- End fitting of a telescopic spring guide: it passes the spring's force to a crank pin. The same piece serves both ends.
- Datum: the crank pin's axis, z along the spring.
- Crank: Ø10 pin between two cheeks 14 mm apart, on which the eye swings. A fixed stop passes close behind the eye's end.
- Spring: outside 37.5, wire 6, bearing at z 36; up to 1,340 N.
- Guide: a Ø12 rod at one end and a Ø22 sleeve at the other. Each has an M8 stud 13 mm long and a shoulder that seats at z 46.
- The spring must stay centred.
- 8,000 compressions, indoor, greased.
- Yearly need: 4,000, two for each switch.

Most of this piece is round, so I turn it from C45 bar and mill two flats for the eye.

The tongue is 13.4 mm thick, which leaves 0.3 mm to each cheek, and 20 mm wide. Its bore is 10.1 mm for the Ø10 pin; at 1,340 N the pressure is only 10 MPa. A 4 mm chamfer round its end keeps it clear of the stop.

The spring sits on a Ø34.5 collar, 3 mm thick. The coil's middle lies 4.75 mm outside the Ø22 spigot, and bending there is about 60 MPa. The spigot stands 10 mm into the spring's 25.5 mm bore and keeps it within 1.75 mm of centre. It has the sleeve's diameter, so the coils meet no step there.

An M8 thread, 16 mm deep, takes the 13 mm stud of either rod or sleeve, so the shoulder seats before the stud runs out of thread.

The model, in OpenSCAD:

```openscad
// Guide eye. One is screwed onto the rod and one onto the sleeve, with thread locker. The spring bears on the eyes alone.

$fn = 96;
eps = 0.01;

PITCH = 1.25;  // M8
THREAD_LEAD = 0.2;  // tapped holes are countersunk so far beyond the thread
LEVER_T = 5;
CRANK_W = 24;
CRANK_PIN_D = 10;
SEAT_D = 34.5;
SEAT_L = 36;
SPIGOT_END = 46;
EYE_D = 20;
EYE_L = 33;
EYE_T = CRANK_W - 2 * LEVER_T - 0.6;
EYE_BORE = CRANK_PIN_D + 0.1;
GUIDE_SLEEVE = [22, 90];
GUIDE_THREAD = [8, 13];
EYE_THREAD = [GUIDE_THREAD[0], GUIDE_THREAD[1] + 3];
EYE_CHAMFER = 4;  // clears the fixed stop behind the eye's end
SPIGOT_CHAMFER = 0.3;

function tap_drill(size) = round(10 * (size - PITCH)) / 10;

// The room of a blind tapped hole that enters at z = 0 and runs down, with its tap drill.
module tapped(size, length) {
    core = tap_drill(size);
    floor_z = -length - 3 * PITCH;
    rotate_extrude()
        polygon([
            [0, eps],
            [0, floor_z - 0.3 * core],
            [core / 2, floor_z],
            [core / 2, -length],
            [size / 2, -length],
            [size / 2, -THREAD_LEAD],
            [size / 2 + THREAD_LEAD, 0],
            [size / 2 + THREAD_LEAD, eps]
        ]);
}

// What is milled off a round head, from start up to end, to leave two flats.
module flats_cut(width, start, end) {
    for (s = [-1, 1])
        translate([-width, s * (width / 2 + 5) - 5, start])
            cube([2 * width, 10, end - start]);
}

// Along z from its eye: shank, spring seat, and the spigot inside the spring.
module guide_eye_blank() {
    spigot_r = GUIDE_SLEEVE[0] / 2;
    rotate_extrude()
        polygon([
            [0, -EYE_D / 2],
            [EYE_D / 2 - EYE_CHAMFER, -EYE_D / 2],
            [EYE_D / 2, -EYE_D / 2 + EYE_CHAMFER],
            [EYE_D / 2, EYE_L],
            [SEAT_D / 2, EYE_L],
            [SEAT_D / 2, SEAT_L],
            [spigot_r, SEAT_L],
            [spigot_r, SPIGOT_END - SPIGOT_CHAMFER],
            [spigot_r - SPIGOT_CHAMFER, SPIGOT_END],
            [0, SPIGOT_END]
        ]);
}

difference() {
    guide_eye_blank();
    flats_cut(EYE_T, -EYE_D / 2 - 1, EYE_L);
    rotate([90, 0, 0])
        cylinder(d = EYE_BORE, h = EYE_D + 2, center = true);
    translate([0, 0, SPIGOT_END])
        tapped(EYE_THREAD[0], EYE_THREAD[1]);
}
```
